At the foot of a glass lifter's mast, a hinge pin is held by a plate on either side of each post. Design the outer plate, which also carries a limit switch. Datum: the pin's axis; x horizontal, z up.

- Pin: 20 mm, does not turn in the plate; its 28 mm head lies on the outer face.
- Post: its side face is 60 mm wide over corners rounded to 6 mm, centred on x = 0, and begins at z = 50.
- Switch: lies on the outer face and covers x = 5 to 35, z = 34 to 84. Two M4 screws at x = 10 and 30, z = 70, reach 5 mm into the plate. They must not come through, as the post is a vacuum tank.
- Load: 3.5 kN at the pin, in any direction in the plate's plane.
- The same plate serves left and right, turned round.
- 80 a year.

The pin hangs 50 mm below the post, so the plate is a short cantilever. In 12 mm S355, 50 mm wide, 3.5 kN x 50 mm gives 35 MPa, and the pin bears on its hole with 15 MPa.

The plate runs up to z = 150, which gives 100 mm of overlap for welding. Being 10 mm narrower than the post, it leaves 5 mm on each side for the weld. This strip is the post's rounded corner, so the weld must also fill the drop beside the plate. From z = 55 to 85 the switch's ear covers the strip on one side, and the weld is interrupted there. The lower end is rounded to 25 mm about the pin, with 15 mm of steel round the hole.

One switch screw lies at x = 30, outside that width. A small ear from z = 58 to 82 reaches out to x = 37 and takes it. The M4 holes are blind, with 7 mm of thread, so they stay clear of the post.

Laser cutting gives the outline. The pin's hole is reamed after welding, in line with the other plates, since welding would shift a finished bore.

The part in CadQuery (millimetres):

```python
"""Outer fork, drawn flat: y is the brief's z, and z runs from the post's side face (0) to the plate's outer face (12)."""

import cadquery as cq

PITCH = {4: 0.7}
CORE = {4: 3.3}
POINT = 0.3  # length of a 118 degree drill's point, in diameters


def tapped(size, length, spare=3):
    """A tapped hole, drilled some pitches deeper than its thread."""
    d, depth = CORE[size], round(length + spare * PITCH[size], 1)
    return (
        cq.Workplane("XZ")
        .polyline([
            (0, 0),
            (size / 2, 0),
            (size / 2, -length),
            (d / 2, -length),
            (d / 2, -depth),
            (0, -depth - POINT * d),
        ])
        .close()
        .revolve(360, (0, 0), (0, 1))
    )


pin_d = 20
switch_offset = 20
fork_t, fork_r, fork_top = 12, 25, 150
switch_z = 70
switch_screws = (-10, 10)
switch_ear = 37

result = (
    cq.Workplane("XY")
    .moveTo(-fork_r, 0)
    .threePointArc((0, -fork_r), (fork_r, 0))
    .lineTo(fork_r, switch_z - 12)
    .lineTo(switch_ear, switch_z - 12)
    .lineTo(switch_ear, switch_z + 12)
    .lineTo(fork_r, switch_z + 12)
    .lineTo(fork_r, fork_top)
    .lineTo(-fork_r, fork_top)
    .close()
    .extrude(fork_t)
)
result = result.edges("|Z and (>X or >Y)").fillet(4)
result = result.edges(
    cq.selectors.BoxSelector(
        (fork_r - 1, switch_z - 13, 1), (fork_r + 1, switch_z + 13, fork_t - 1)
    )
).fillet(3)

result = result.cut(cq.Workplane("XY").circle(pin_d / 2).extrude(fork_t))
for x in switch_screws:
    result = result.cut(tapped(4, 7).translate((x + switch_offset, switch_z, fork_t)))
```
